This is the cross plate in the outer half of a wooden thumb. It ties the two sides together and backs the soft tip that grips things.

Datum: a along the thumb from its bend, w across from the middle.

- Two 3 mm sides have their inner faces at w ±9.5, with 6 mm slots at a 0 and 17. From a 24 to 40 they continue only along this part's back face.
- Outside them lie 2 mm cheeks, with the same slots and one of 13 mm at a 44. A 0.5 mm film with the same slot lies over that last one.
- Three 4 mm foam pads, one in front and two behind, 31 mm wide at the tip, reach at most to a 74. A 1.2 mm elastic band at a 62 ties the stack.

The grip presses on the front with 15 N at a 60. One per product, 20,000 a year, indoors.

The plate works in bending at the tip and as a spacer at the bend. I make it from 2 mm plywood, cut by laser with the face grain along a.

Up to a 24.3 it is 19 mm wide and fits between the sides. Two tabs on each edge pass through side and cheek, and have grooves for a ring outside. Beyond that the sides lie behind it, so it widens to 25 mm and reaches the cheeks itself. A 13 mm tab goes through each cheek and its film.

The sides back the plate as far as a 40. From there 15 N at a 60 makes 300 N mm on 17 mm³, or 18 MPa, without counting the cheeks. That needs the face grain along a: across it, only the middle one of three equal plies would carry the load, with 1.85 mm³ and so about 160 MPa, which is more than the wood bears.

The tip widens to 31 mm, like the pads, and ends at a 72, so foam meets the object first. Notches 2.5 mm deep and 1.6 mm wide at a 62 keep the elastic band in place.

The part in CadQuery (millimetres):

```python
"""Thumb web."""

import cadquery as cq

MID = 2
THICK = 3
FILM = 0.5
GROOVE, STUD_HEAD = 0.6, 1.6
RING = 1.2  # section of a ring
THUMB_INNER = 19
WEB_TABS, TIP_TAB = ((0, 6), (17, 6)), (44, 13)
PAD_HALF, PAD_RING_AT, PAD_NOTCH = 15.5, 62, 2.5


def studs(x, edge, base, width):
    """A bar across the web that ends in a grooved stud beyond either edge. The studs pass through base."""
    length = 2 * (edge + base + RING + STUD_HEAD)
    bar = (
        cq.Workplane("XY")
        .center(x, 0)
        .rect(width, length)
        .extrude(MID / 2, both=True)
        .edges("|Z")
        .fillet(1)
    )
    grooves = (
        cq.Workplane("XY")
        .center(x, 0)
        .rarray(width, 2 * (edge + base) + RING, 2, 2)
        .rect(2 * GROOVE, RING)
        .extrude(MID / 2, both=True)
    )
    return bar.cut(grooves)


edge, wide = THUMB_INNER / 2, THUMB_INNER / 2 + THICK

half = [(-8, -edge), (24.3, -edge), (24.3, -wide), (58, -wide), (58, -PAD_HALF), (68, -PAD_HALF), (72, -5)]
web = (
    cq.Workplane("XY")
    .polyline(half + [(x, -y) for x, y in reversed(half)])
    .close()
    .extrude(MID / 2, both=True)
)

# the wide, blunt end of the thumb's tip, notched for the band round it
web = web.edges("|Z and >X").fillet(4)
web = web.edges("|Z and (<Y or >Y)").fillet(1)
notches = (
    cq.Workplane("XY")
    .pushPoints([(PAD_RING_AT, -PAD_HALF), (PAD_RING_AT, PAD_HALF)])
    .rect(RING + 2 * 0.2, 2 * PAD_NOTCH)
    .extrude(MID / 2, both=True)
)
web = web.cut(notches)

for x, width in WEB_TABS:
    web = web.union(studs(x, edge, THICK + MID, width))
web = web.union(studs(TIP_TAB[0], wide, MID + FILM, TIP_TAB[1]))

result = web
```
